Sheets for the stator core of a three-phase outrunner, 1,200,000 a year. All sizes are from the shaft axis.

Stacked, they must make a core 7 mm long, as long as the magnets. Inside, the core is bonded on a tube 13.96 mm across that has a flat 6.78 mm from the axis; the flat must line up every sheet. Outside, fourteen magnets turn on a 28.4 mm circle, and the gap to them should be as small as balance and roundness allow. Twelve coils of enamelled wire go on, one a tooth, wound through the slot mouths after the slots get 0.2 mm of epoxy. Peak torque is 0.33 N m. At the free speed of 28,900 rpm the field in the iron changes at 3.4 kHz, so losses matter, but so does the price of the motor.

Eddy loss grows with the square of sheet thickness. Sheets of 0.2 mm would have a third of the loss of 0.35 mm, but a core would take 35 of them instead of 20. For the motor's price I choose 0.35 mm M270-35A and accept the warmer core. A progressive die stamps it, which the number easily pays for.

The outside is 28 mm, which leaves 0.2 mm to the magnets. Twelve teeth are 2 mm wide. Each tooth's flux splits two ways in the yoke, so the yoke's 1.5 mm is more than the half that it needs. Shoes 0.9 mm thick spread the flux at the gap.

Slot mouths are 1.8 mm, or 1.4 mm once coated, for the wire to pass. The 14 mm bore has a flat 6.8 mm from the axis, 0.02 mm off that of the tube. It stands on a tooth's centre line, where the iron is widest.

The model, in CadQuery:

```python
"""Stator lamination."""

import cadquery as cq

STATOR_FLAT = 0.2  # in each sheet's bore and on the tube: it lines up the teeth
STATOR_D = 28
STATOR_BORE = 14
SHEET_T = 0.35
TEETH = 12
YOKE_D, TOOTH_W, SHOE_D, SLOT_MOUTH = 17, 2, 26.2, 1.8

# the teeth run from the bore to the middle of the shoes
TOOTH_START, TOOTH_END = STATOR_BORE / 2, (SHOE_D + STATOR_D) / 4

shoes = (
    cq.Workplane("XY")
    .circle(STATOR_D / 2)
    .circle(SHOE_D / 2)
    .extrude(SHEET_T)
    .cut(
        cq.Workplane("XY")
        .polarArray(STATOR_D / 2, 180 / TEETH, 360, TEETH)
        .rect(3, SLOT_MOUTH)
        .extrude(SHEET_T)
    )
)
teeth = (
    cq.Workplane("XY")
    .polarArray((TOOTH_START + TOOTH_END) / 2, 0, 360, TEETH)
    .rect(TOOTH_END - TOOTH_START, TOOTH_W)
    .extrude(SHEET_T)
)
yoke = cq.Workplane("XY").circle(YOKE_D / 2).extrude(SHEET_T)
bore = cq.Workplane("XY").circle(STATOR_BORE / 2).extrude(SHEET_T)
flat = (
    cq.Workplane("XY")
    .center(STATOR_BORE / 2, 0)
    .rect(2 * STATOR_FLAT, STATOR_BORE / 3)
    .extrude(SHEET_T)
)

sheet = yoke.union(teeth).union(shoes).cut(bore).union(flat)

result = sheet
```
